- Pressure body of a leg brace's knee damper.
- Datum: hanging pin's centre; X back, Y up, Z outward from the middle plane.
- Hangs there on a spherical bearing, 16 outside, and swings 7°.
- Piston of 22: its seal and guide travel between Y -77.4 and -36.9. A gland M25×1, 16 long, O-ring on 22.55, closes the lower end at Y -108.
- At X 21: valve sleeves 9×9.6 at Y -24 and -89, each under a 15 mm servo with two M2 ear screws; reservoir pistons of 16 with 12 travel at Y -47.7 and -65.3, under a screwed lid.
- Relief cartridges M8×1 enter from the rear at Y -33.5 and -79.5; they open at 260 bar and let oil back freely.
- Each valve and cartridge joins its end of the cylinder to the reservoirs. M5 fill screw below, M5 plug above; ball plugs 4×4 close the valves' ports at the rear; thermistor 2×5.
- 260 bar at either end: 9.9 kN push, 8.6 kN pull.
- Room: Z ±15.
- 400 a year.

With ±15 mm of room I make the block 28 mm thick, which leaves 3 mm of wall beside the 22 mm bore. Toward the reservoirs the wall is thinnest, 21 − 8 − 11 = 2 mm, and there 260 bar gives about 26 × 11 / 2 = 143 MPa of hoop stress, before the ports raise it. 7075 has room for that. The hanging eye is 8 mm thick with 2.5 mm beside the bearing: 8.6 kN / 40 mm² = 215 MPa in pull.

I mill it from solid. Valves, cartridges and reservoirs stand in a lobe beside the cylinder, so the passages are straight drillings, except for a window milled between the reservoirs. The bore and reservoirs are hard anodised and then honed, since seals would wear bare aluminium.

The mouth stays 22.6 mm wide up to Y -77.7, so the piston's seal passes the lower ports without touching their edges on its way in. With the leg straight, the lowest 0.2 mm of the guide stands in the taper that leads into the true bore.

The model, in CadQuery:

```python
"""Cylinder block. The cylinder and the reservoirs are hard anodised with the block, and honed to size in the coat."""

from math import acos, cos, degrees, radians, sin, tan
import cadquery as cq

PRESS = 0.03  # by which a seat is smaller than its bearing or pin
BORE = 22
BLOCK_HALF = 14
HEAD_Y = -14
BORE_END = -19.5
BLOCK_END = -108
EYE_R, EYE_HALF, SWIVEL_D = 10.5, 4, 16
VALVE_X, LOBE_X, LOBE_END, LOBE_TOP, PASSAGE_Z, PORT_Z = 21, 30, -99, 7, -9.5, -4.9
BORE_MOUTH = (22.6, -77.7)  # wider up to here, so that the piston's ring passes the ports unharmed as it goes in
VALVE_Y, RELIEF_Y, RESERVOIR_Y = (-24, -89), (-33.5, -79.5), (-47.7, -65.3)  # flexion side, extension side
SPOOL_D = 6
SPOOL_FLOOR = -12.5
SERVO_D = 15
SERVO_SEAT = 1
VALVE_SEAT = 9
VALVE_SHOULDER = -8.6
SERVO_EAR = (9.6, 50, 1)
RELIEF_THREAD, RELIEF_NOSE, RELIEF_SEAT, RELIEF_PORT, PORT_D, GALLERY_D, EXPANDER = 8, (6, 4), 13, 3.5, 2.8, 4.2, 4
RESERVOIR_D = 16
RESERVOIR_FLOOR = -12
LID_SCREWS = [(VALVE_X + x, sum(RESERVOIR_Y) / 2) for x in (-7.2, 7.2)]
THERMISTOR_AT, THERMISTOR = (18.5, -34.3), (2, 5)
GLAND_THREAD = 25
PITCH = {2: 0.4, 2.5: 0.45, 8: 1, 25: 1}
LUG_R, CORNER_R, CUTTER_R = 10, 3, 3.2


def polar(r, angle, centre=(0, 0)):
    return (centre[0] + r * cos(radians(angle)), centre[1] + r * sin(radians(angle)))


def with_lug(body, side, z0, z1):
    """The body with the lug round the reservoirs, and the inside corners at x = side rounded for a cutter."""
    low, high = RESERVOIR_Y[1] - LUG_R, RESERVOIR_Y[0] + LUG_R
    lug = (
        cq.Workplane("XY", origin=(0, low, z0))
        .box(VALVE_X + LUG_R, high - low, z1 - z0, centered=False)
        .edges("|Z and >X")
        .fillet(LUG_R)
    )
    corners = cq.selectors.BoxSelector((side - 0.1, low - 1, z0), (side + 0.1, high + 1, z1))
    return body.union(lug).edges("|Z").edges(corners).fillet(CUTTER_R)


def holes(profile, places, plane="XY", origin=(0, 0, 0)):
    """Tools turned about the plane's normal through corners (diameter, height), one at each place."""
    tool = (
        cq.Workplane("XZ")
        .polyline([(d / 2, z) for d, z in profile])
        .close()
        .revolve(360, (0, 0), (0, 1))
        .val()
    )
    return cq.Workplane(plane, origin=origin).pushPoints(places).eachpoint(lambda loc: tool.moved(loc), True)


def core_of(d):
    return round(d - PITCH[d], 2)


def tapped(d, mouth, end, places):
    """Blind threads, with the core hole two pitches deeper."""
    core, floor = core_of(d), end - 2 * PITCH[d]
    return holes([(0, mouth), (d, mouth), (d, end), (core, end), (core, floor), (0, floor)], places)


SWIVEL_SEAT = SWIVEL_D - PRESS
PLUG_DEEP, PORT_END, GLAND_TAPPED = {4: 4.1, 5: 5.4, 8: 6.5}, 4, 8.5
RESERVOIRS = [(VALVE_X, y) for y in RESERVOIR_Y]
LINK_D, LINK_AT, LINK_Z = 12, (VALVE_X, RESERVOIR_Y[0] - 4.5), (RESERVOIR_FLOOR + 0.5, RESERVOIR_FLOOR + 3.5)  # the window between the reservoirs
SERVO_EARS = [polar(SERVO_EAR[0], way * SERVO_EAR[1]) for way in (1, -1)]
EAR_SCREWS = [(VALVE_X + x, y + valve) for valve in VALVE_Y for x, y in SERVO_EARS]
SERVO_POCKET, EAR_THREAD = SERVO_D + 0.04, 4.6

h, x = BLOCK_HALF, BLOCK_HALF - 1
valves, ports, reliefs = [(VALVE_X, y) for y in VALVE_Y], [(y, 0) for y in VALVE_Y], [(y, 0) for y in RELIEF_Y]

lower = (
    cq.Workplane("XY", origin=(0, 0, -h))
    .polyline([(-h, BLOCK_END), (h, BLOCK_END), (h, LOBE_END), (LOBE_X, LOBE_END), (LOBE_X, HEAD_Y), (-h, HEAD_Y)])
    .close()
    .extrude(LOBE_TOP + h)
    .edges("|Z and <X and >Y").fillet(CORNER_R)
    .edges("|Z and <Y").fillet(1)
    .edges("|Z and >X").fillet(2)
    .edges(cq.selectors.NearestToPointSelector((h, LOBE_END, (LOBE_TOP - h) / 2))).fillet(CUTTER_R)
)
upper = (
    cq.Workplane("XY", origin=(0, 0, LOBE_TOP))
    .polyline([(-h, BLOCK_END), (x, BLOCK_END), (x, HEAD_Y), (-h, HEAD_Y)])
    .close()
    .extrude(h - LOBE_TOP)
    .edges("|Z and <X and >Y").fillet(CORNER_R)
    .edges("|Z and <X and <Y").fillet(1)
)

# the eye runs into the block's rounded corner on one side, and into its flat end on the other
corner = (-h + CORNER_R, HEAD_Y - CORNER_R)
lean = degrees(acos((-EYE_R - CUTTER_R - corner[0]) / (CORNER_R + CUTTER_R)))
left = polar(CORNER_R + CUTTER_R, lean, corner)
right = (EYE_R + CUTTER_R, HEAD_Y + CUTTER_R)
eye = (
    cq.Workplane("XY", origin=(0, 0, -EYE_HALF))
    .moveTo(EYE_R, 0)
    .threePointArc((0, EYE_R), (-EYE_R, 0))
    .lineTo(-EYE_R, left[1])
    .threePointArc(polar(CUTTER_R, (lean - 180) / 2, left), polar(CORNER_R, lean, corner))
    .threePointArc(polar(CORNER_R, (lean + 180) / 2, corner), (-h, corner[1]))
    .lineTo(h, corner[1])
    .lineTo(h, HEAD_Y)
    .lineTo(right[0], HEAD_Y)
    .threePointArc(polar(CUTTER_R, 225, right), (EYE_R, right[1]))
    .close()
    .extrude(2 * EYE_HALF)
)

block = with_lug(lower, LOBE_X, -h, LOBE_TOP).union(with_lug(upper, x, LOBE_TOP, h)).union(eye)

block = block.cut(holes(
    [(0, EYE_HALF), (SWIVEL_SEAT + 0.8, EYE_HALF), (SWIVEL_SEAT, EYE_HALF - 0.4), (SWIVEL_SEAT, -EYE_HALF), (0, -EYE_HALF)],
    [(0, 0)],
))

# the bore's steps: each leads into the next at 30 degrees
core, core_end = core_of(GLAND_THREAD), BLOCK_END + GLAND_TAPPED + 2
mouth, mouth_end = BORE_MOUTH
bore = (
    cq.Workplane("XY")
    .polyline([
        (0, BLOCK_END),
        (GLAND_THREAD / 2, BLOCK_END),
        (GLAND_THREAD / 2, BLOCK_END + GLAND_TAPPED),
        (core / 2, BLOCK_END + GLAND_TAPPED),
        (core / 2, core_end),
        (mouth / 2, core_end + (core - mouth) / 2 / tan(radians(30))),
        (mouth / 2, mouth_end),
        (BORE / 2, mouth_end + (mouth - BORE) / 2 / tan(radians(30))),
        (BORE / 2, BORE_END),
        (0, BORE_END),
    ])
    .close()
    .revolve(360, (0, 0), (0, 1))
)
block = block.cut(bore)

block = block.cut(holes(
    [
        (0, LOBE_TOP),
        (SERVO_POCKET + 0.6, LOBE_TOP),
        (SERVO_POCKET, LOBE_TOP - 0.3),
        (SERVO_POCKET, SERVO_SEAT),
        (VALVE_SEAT + 0.6, SERVO_SEAT),
        (VALVE_SEAT, SERVO_SEAT - 0.3),
        (VALVE_SEAT, VALVE_SHOULDER),
        (SPOOL_D + 1, VALVE_SHOULDER),
        (SPOOL_D + 1, SPOOL_FLOOR),
        (0, SPOOL_FLOOR),
    ],
    valves,
))
block = block.cut(tapped(2, LOBE_TOP, LOBE_TOP - EAR_THREAD, EAR_SCREWS))
block = block.cut(
    cq.Workplane("XY", origin=(*THERMISTOR_AT, LOBE_TOP)).circle((THERMISTOR[0] + 0.1) / 2).extrude(-THERMISTOR[1])
)

block = block.cut(holes(
    [(0, h), (RESERVOIR_D + 1, h), (RESERVOIR_D, h - 0.5), (RESERVOIR_D, RESERVOIR_FLOOR), (0, RESERVOIR_FLOOR)],
    RESERVOIRS,
))
block = block.cut(tapped(2.5, h, h - 6, LID_SCREWS))
block = block.cut(
    cq.Workplane("XY", origin=(*LINK_AT, LINK_Z[0])).circle(LINK_D / 2).extrude(LINK_Z[1] - LINK_Z[0])
)

for end, reservoir, inward in zip((HEAD_Y, LOBE_END), RESERVOIR_Y, (-1, 1)):
    gallery = cq.Workplane("XZ", origin=(VALVE_X, end, PASSAGE_Z))
    block = block.cut(gallery.circle(GALLERY_D / 2).extrude(end - reservoir))
    plug = cq.Workplane("XZ", origin=(VALVE_X, end, PASSAGE_Z))
    block = block.cut(plug.circle(5 / 2).extrude(-inward * PLUG_DEEP[5]))

expander_end = LOBE_X - PLUG_DEEP[EXPANDER]
block = block.cut(holes(
    [(0, LOBE_X), (EXPANDER, LOBE_X), (EXPANDER, expander_end), (PORT_D, expander_end), (PORT_D, PORT_END), (0, PORT_END)],
    ports, "YZ", (0, 0, PORT_Z),
))

thread_end, nose_top = LOBE_X - PLUG_DEEP[RELIEF_THREAD], RELIEF_SEAT + RELIEF_NOSE[1]
block = block.cut(holes(
    [
        (0, LOBE_X),
        (RELIEF_THREAD, LOBE_X),
        (RELIEF_THREAD, thread_end),
        (core_of(RELIEF_THREAD), thread_end),
        (core_of(RELIEF_THREAD), nose_top),
        (RELIEF_NOSE[0], nose_top - 0.5),
        (RELIEF_NOSE[0], RELIEF_SEAT),
        (RELIEF_PORT, RELIEF_SEAT),
        (RELIEF_PORT, PORT_END),
        (0, PORT_END),
    ],
    reliefs, "YZ", (0, 0, PORT_Z),
))

result = block
```
